A turning M4 x 0.7 steel screw moves this nut 13.4 mm to and fro, and the nut bends an artificial thumb through a link. Taking the screw's axis as datum, it slides, greased, between two lands 8.17 mm apart, a floor 4.2 mm below and a roof 10.2 mm above. The link sits on a 2.5 mm steel dowel, 7 mm above the axis and square to it, and pulls or pushes with up to 105 N along the screw, in a plane 5.1 mm to one side. It stands at 31° to 44° to the screw, so that it carries up to 146 N in its own line. Along the screw there is room for 11.5 mm behind the dowel and 4.7 mm in front. It should last 300,000 grips; 150 are made yearly.

The danger is the screw, not the nut. The link's pull along the screw, up to 105 N, acts 5.1 mm to the side: 0.54 N m, which would bend the 3.14 mm thread root at 176 MPa and reverse at every turn.

So only the rear 5 mm carry thread. The rest of the 14 mm length is bored to 4.8 mm, clear of the screw. On this short thread, tapped oversize with its pitch diameter 0.1 mm over 6H, the nut can rock until its corners meet the lands, and they take the moment.

Brass C360 runs well on steel and cuts easily. The nut is sawn from drawn flat bar, 8 x 14 mm, whose faces serve as guides as they come; that leaves 0.17 mm between the lands and 0.2 mm each to floor and roof. Long edges are rounded by 0.5 mm.

The dowel's hole, 2.48 mm for a press fit, lies 3 mm from the front end, with 3.4 mm of brass above the bore.

The model, in build123d:

```python
"""Thumb nut. Z runs forward along the screw's axis from the nut's rear end, and Y up toward the dowel."""

from collections import namedtuple
from build123d import *

LINK_PIN_D = 2.5
SCREW_D = 4
BED_PLAY = 0.2
NUT_WIDTH = 8
NUT_HEIGHT = 14
NUT_PIN_BACK = 3
NUT_PIN_HOLE = LINK_PIN_D - 0.02
NUT_THREAD = 5
NUT_RELIEF = SCREW_D + 0.8
NUT_RELIEF_END = NUT_THREAD + 0.3 * (NUT_RELIEF - SCREW_D)  # where the drill's cone begins
Drive = namedtuple("Drive", "at nut pin_x pin_rise lift")  # the gearbox's face, the nut's length, where its pin stands, how far above the screw, and the nut's play to roof and floor
DRIVES = {**{name: Drive((38, y, 26.5), 16, 79, 4.5, 0.1) for name, y in (("index", -20), ("middle", 0), ("ring", 20))}, "thumb": Drive((36, -17, 46), 14, 77, 7, BED_PLAY)}
ADD = Mode.ADD
CUT = Mode.SUBTRACT
FAR = 300
ALL = (-FAR, FAR)


def about(size, middle=0):
    return middle - size / 2, middle + size / 2


def slab(xs, ys, zs, mode=ADD, on=Plane.XY):
    with BuildSketch(on.offset(zs[0])) as outline:
        with Locations((sum(xs) / 2, sum(ys) / 2)):
            Rectangle(xs[1] - xs[0], ys[1] - ys[0])
    extrude(outline.sketch, zs[1] - zs[0], dir=on.z_dir, mode=mode)


def rounds(d, zs, spots=((0, 0),), mode=ADD, on=Plane.XY):
    with BuildSketch(on.offset(zs[0])) as outline:
        with Locations(*spots):
            Circle(d / 2)
    extrude(outline.sketch, zs[1] - zs[0], dir=on.z_dir, mode=mode)


def holes(d, zs, spots=((0, 0),), on=Plane.XY):
    rounds(d, zs, spots, CUT, on)


def turned(profile, mode=ADD, on=Plane.XY):
    """Revolves the corners (radius, z) about the plane's Z axis."""
    with BuildSketch(Plane(on.origin, on.x_dir, -on.y_dir)) as outline:
        Polygon(*profile, align=None)
    revolve(outline.sketch.faces(), Axis(on.origin, on.z_dir), mode=mode)


def nut_section(drive, play=0):
    """Its sides, and its bottom and top, from the screw's axis."""
    roof = drive.pin_rise + NUT_PIN_BACK + BED_PLAY
    top = roof - drive.lift
    return about(NUT_WIDTH + 2 * play), (top - NUT_HEIGHT - play, top + play)


drive = DRIVES["thumb"]

with BuildPart() as nut:
    slab(*nut_section(drive), (0, drive.nut))
    fillet(nut.edges().filter_by(Axis.Z), 0.5)
    turned([(0, 0), (SCREW_D / 2, 0), (SCREW_D / 2, NUT_THREAD), (NUT_RELIEF / 2, NUT_RELIEF_END), (NUT_RELIEF / 2, drive.nut), (0, drive.nut)], CUT)
    holes(NUT_PIN_HOLE, ALL, [(drive.pin_rise, drive.nut - NUT_PIN_BACK)], Plane.YZ)

result = nut.part
```
